A pneumatic clamp has to be held off the end of an 80 mm wide gripper beam by a pair of these, one on each side. Measure from the middle of the beam's end, outward and toward the workpiece. The beam has M8 through bolts at -145 and -30 mm. The clamp, also 80 mm wide, has M8 threads at +62 and +92 mm, both 60 mm up.

The workpiece is a tray whose edge strip spans -60 to +10 mm at 125 mm up, and the clamp presses it down onto this pair with up to 1.8 kN. The clamp's arm gives 120 N m. Each gripper has eight clamps, so 16,000 parts a year. People reach in here to clear jams.

Beam and clamp are equally wide, so a flat plate on each side joins them without a bend or a spacer. I cut it by laser from 6 mm 5052-H32.

The plate does two jobs. It carries the clamp, and its top edge, 63 mm long between the rounded corners and 125 mm up, is the seat for the tray. About 58 mm of that lies under the tray, so half of 1.8 kN gives 900 / (58 x 6) = 2.6 MPa, too little to mark it.

Between the clamp's bolts and the beam's, the narrowest part is 65 mm high, where the plate meets the clamp. Half the clamp's 120 N m gives 60,000 / 4,225 = 14 MPa there. Toward the beam the plate deepens to take the bolts, which are 115 mm apart. The corners are rounded to 4 mm, and the edges are broken on both faces because hands reach in.

The model, in FreeCAD:

```python
"""Cheek plate, flat on z = 0. X runs outward and Y toward the workpiece; the middle of the beam's end is at (720, 140)."""

import FreeCAD as App
import Part
from FreeCAD import Vector

CLEAR = {3: 3.4, 4: 4.5, 5: 5.5, 6: 6.6, 8: 9, 10: 11, 12: 13.5, 16: 17.5, 20: 22, 24: 26}
BEAM = 80
BEAM_BACK = 20
CROSS_MID = BEAM_BACK + BEAM * 1.5
CHEEK = [(500, 112), (735, 112), (760, 185), (826, 185), (826, 250), (745, 250), (738, 265), (670, 265), (640, 205), (500, 168)]
CHEEK_THICK, CHEEK_BOLTS, CLAMP_BOLTS = 6, [(575, CROSS_MID), (690, CROSS_MID)], [(782, 200), (812, 200)]


def outline(points):
    return Part.Face(Part.makePolygon([Vector(x, y, 0) for x, y in [*points, points[0]]]))


def make_cheek_plate():
    plate = outline(CHEEK).extrude(Vector(0, 0, CHEEK_THICK))
    corners = [e for e in plate.Edges if e.BoundBox.ZLength > CHEEK_THICK / 2]
    plate = plate.makeFillet(4, corners)
    holes = [Part.makeCylinder(CLEAR[8] / 2, CHEEK_THICK, Vector(x, y, 0)) for x, y in CHEEK_BOLTS + CLAMP_BOLTS]
    return plate.cut(holes)


result = make_cheek_plate()
Part.show(result)
```
